On site, a torn bellows must come off a slide's carriage while the load stays bolted on top. The cover's end can't be reached from inside, so we need a piece between cover and carriage that is undone from the two sides.

Take y from the centre line and z from the slide's underside. The carriage's end face is 166.8 wide, z 29 to 75, on an 8 mm thick plate with 1 mm chamfers on its outer upright edges. Its side edges have M3 threads at z 38 and 50, 4 mm behind the face. From 8 mm behind the face the carriage's top plate, z 57 to 75, is 170 wide, and skirts lie on its sides, from y ±85 outward; stay within that width.

The cover's end has a frame with M3 threads at y/z ±75.5/44 and ±28/66. The carriage's face has recesses there, 6.5 across and 2.2 deep. Keep y ±66 open up to z 55. The cover pulls lightly. 600 a year.

The piece has to clasp the carriage's end from outside, so it is a shallow U: 1.5 mm DC01, laser cut and bent twice on the brake. No tooling is needed for 600 a year.

Inside it measures 167, which leaves 0.1 mm a side on the 166.8 plate; outside it is 170, flush with the carriage. The inner bend radius of 1.5 overlaps the edge of the plate's 1 mm chamfer by 0.05 mm, which the thin face takes up by springing. The ears run back 7.8 mm and stop 0.2 short of the carriage's 170 wide top plate.

Four holes of 3.4 in the face take the cover's screws, put in on the bench; their heads vanish into the carriage's recesses. Two more in each ear, drilled in a jig after bending, take the screws that are undone on site. The opening is ±66.5 wide and reaches z 57, for rails and stops. Zinc plating suits the outside position.

The model, in CadQuery:

```python
"""Carriage frame. It lies on the carriage's end at x = 0 and clasps its edges, so that the bellows is screwed on from outside."""

import cadquery as cq

WIDTH = 170
HEIGHT = 75
SIDE = WIDTH / 2
CLEAR = {3: 3.4, 4: 4.5, 5: 5.5, 6: 6.6}
BASE_H = 28
CHEEK_T = 8
HEM_Z = BASE_H + 1
WAY_R = 4.5
WINDOW_Y = 66.5
WINDOW_Z = 57
FRAME_SCREWS = [(-75.5, 44), (-28, 66), (28, 66), (75.5, 44)]
CLASP_T = 1.5
CLASP_L = 7.8
CLASP_R = 1.5
EAR_SCREW_ZS = (38, 50)


def window(z):
    """The frame's opening for rails and stops, with the slide's underside at z."""
    return (
        cq.Workplane("XY", origin=(0, 0, z))
        .box(CLASP_T, 2 * WINDOW_Y, WINDOW_Z, centered=(False, True, False))
        .edges("|X and >Z")
        .fillet(WAY_R)
    )


inner, tip, outer_r = SIDE - CLASP_T, -CLASP_L, CLASP_R + CLASP_T

outside = (
    cq.Workplane("XY", origin=(tip, 0, HEM_Z))
    .box(CLASP_L + CLASP_T, WIDTH, HEIGHT - HEM_Z, centered=(False, True, False))
    .edges("|Z and >X")
    .fillet(outer_r)
)
inside = (
    cq.Workplane("XY", origin=(tip, 0, HEM_Z))
    .box(CLASP_L, 2 * inner, HEIGHT - HEM_Z, centered=(False, True, False))
    .edges("|Z and >X")
    .fillet(CLASP_R)
)

frame_screws = cq.Workplane("YZ").pushPoints(FRAME_SCREWS).circle(CLEAR[3] / 2).extrude(CLASP_T)

# The screws that hold a carriage frame from both sides
ear_screws = (
    cq.Workplane("XZ")
    .pushPoints([(-CHEEK_T / 2, z) for z in EAR_SCREW_ZS])
    .circle(CLEAR[3] / 2)
    .extrude(SIDE, both=True)
)

result = outside.cut(inside).cut(window(0)).cut(frame_screws).cut(ear_screws)
```
